This cover closes the front and sides of the drive under a machine's seat.

Datum: x from the machine's middle, y aft of the seat's front edge, z above the floor, in mm.

- It lies on two side frames with outer faces at x = ±185. On each side, 4.2 tapping screws enter them at (y, z) = (120, 348), (245, 79) and (372, 85).
- The seat's underside is at z = 382. A floor guard lies below z = 58.
- A rear cover begins at y = 395.
- A turning axle, 40 across, comes out on the left at y = 172, z = 143. The cover must lift off upward with the axle in place.
- A guard stands inside the left wall below the axle, up to z = 119.5.
- Front face: within 25 of the seat's edge at the top, and at least 45 behind it at the foot, for the user's heels.
- Shoe knocks; disinfectant. 120 a year.

With flat walls the cover can be one sheet with two bends, and 120 a year don't justify a mould. I cut it from 3 mm ABS, which takes knocks and wipes clean, and bend both front corners hot to a 16 mm outside radius.

The front face leans 7°. Its foot is 54 mm behind the seat's edge, and its top about 15.5 mm. That gives heel room below without leaving an open gap under the seat. The sides are 376 mm apart outside, so their inner faces lie on the frames. They end at y = 394.5, which leaves a 0.5 mm seam, and stop about 2 mm below the seat.

On the left a notch runs from the lower edge up to the axle. It is 48 mm wide and leaves 4 mm round the shaft. Because it is open below, the cover lifts straight off; the guard inside shuts most of the opening. The screw holes are 5.5 mm for 4.2 mm screws, to absorb the spread of hot bending.

CAD program (build123d, mm):

```python
"""Front cover."""

import math
from build123d import *

def sin(angle):
    return math.sin(math.radians(angle))


def cos(angle):
    return math.cos(math.radians(angle))


def polar(radius, angle, centre=(0, 0)):
    return centre[0] + radius * cos(angle), centre[1] + radius * sin(angle)


def bearing(start, end):
    """The angle of the line from one point to another."""
    return math.degrees(math.atan2(end[1] - start[1], end[0] - start[0]))


def point(place, *at):
    """A point of a placed piece, in the product's coordinates."""
    return (place * Pos(*at)).position


CROSS_Y = (245, 450)
PIVOT = (172, 143)
COVER_T, COVER_HALF, COVER_SEAM, COVER_GAP, COVER_FOOT, COVER_HOLE = 3, 188, 395, 0.5, 64, 5.5
FRONT_Y, FRONT_LEAN, FRONT_H, FRONT_R, FRONT_RETURN, AXLE_NOTCH = 54, 7, 316, 16, 20, 48
FRONT_SCREWS = ((120, 348), (CROSS_Y[0], 79), (372, 85))


def outline(*corners):
    """A polygon; a corner's third number is its radius."""
    with BuildSketch() as sketch:
        Polygon(*[corner[:2] for corner in corners], align=None)
        for x, y, *radius in corners:
            if radius:
                fillet(sketch.vertices().sort_by_distance((x, y, 0))[0], radius[0])
    return sketch.sketch


def shifted(corners, inset, closed=True):
    """The corners of a line moved to its left by inset, with radii to suit."""
    moved = []
    for i, (x, y, *radius) in enumerate(corners):
        before, after = bearing(corners[i - 1], (x, y)), bearing((x, y), corners[(i + 1) % len(corners)])
        if not closed:
            before, after = before if i else after, after if i < len(corners) - 1 else before
        turn = (after - before + 180) % 360 - 180
        moved.append((*polar(inset / cos(turn / 2), before + turn / 2 + 90, (x, y)), *[r - math.copysign(1, turn) * inset for r in radius]))
    return moved


def band(thickness, *outside):
    """The section of a folded sheet that lies to the left of a line."""
    return outline(*outside, *reversed(shifted(outside, thickness, closed=False)))


def cut_circles(diameter, *centres):
    with Locations(*centres):
        Circle(diameter / 2, mode=Mode.SUBTRACT)


FRONT = Pos(0, FRONT_Y, COVER_FOOT) * Rot(FRONT_LEAN, 0, 0)

low, high, seam = point(FRONT, 0, FRONT_RETURN, 0), point(FRONT, 0, FRONT_RETURN, FRONT_H), COVER_SEAM - COVER_GAP
with BuildPart() as cover:
    with BuildSketch(Plane(FRONT)):
        add(band(COVER_T, (-COVER_HALF, FRONT_RETURN), (-COVER_HALF, 0, FRONT_R), (COVER_HALF, 0, FRONT_R), (COVER_HALF, FRONT_RETURN)))
    extrude(amount=FRONT_H)
    with BuildSketch(Plane.YZ.offset(-COVER_HALF), Plane.YZ.offset(COVER_HALF - COVER_T)):
        add(outline((low.Y, low.Z), (seam, low.Z), (seam, high.Z), (high.Y, high.Z)))
        cut_circles(COVER_HOLE, *FRONT_SCREWS)
    extrude(amount=COVER_T)
    with BuildSketch(Plane.YZ.offset(COVER_HALF)):
        with Locations((PIVOT[0], low.Z)):
            SlotCenterToCenter(2 * (PIVOT[1] - low.Z), AXLE_NOTCH, rotation=90)
    extrude(amount=-COVER_T, mode=Mode.SUBTRACT)

result = cover.part
```
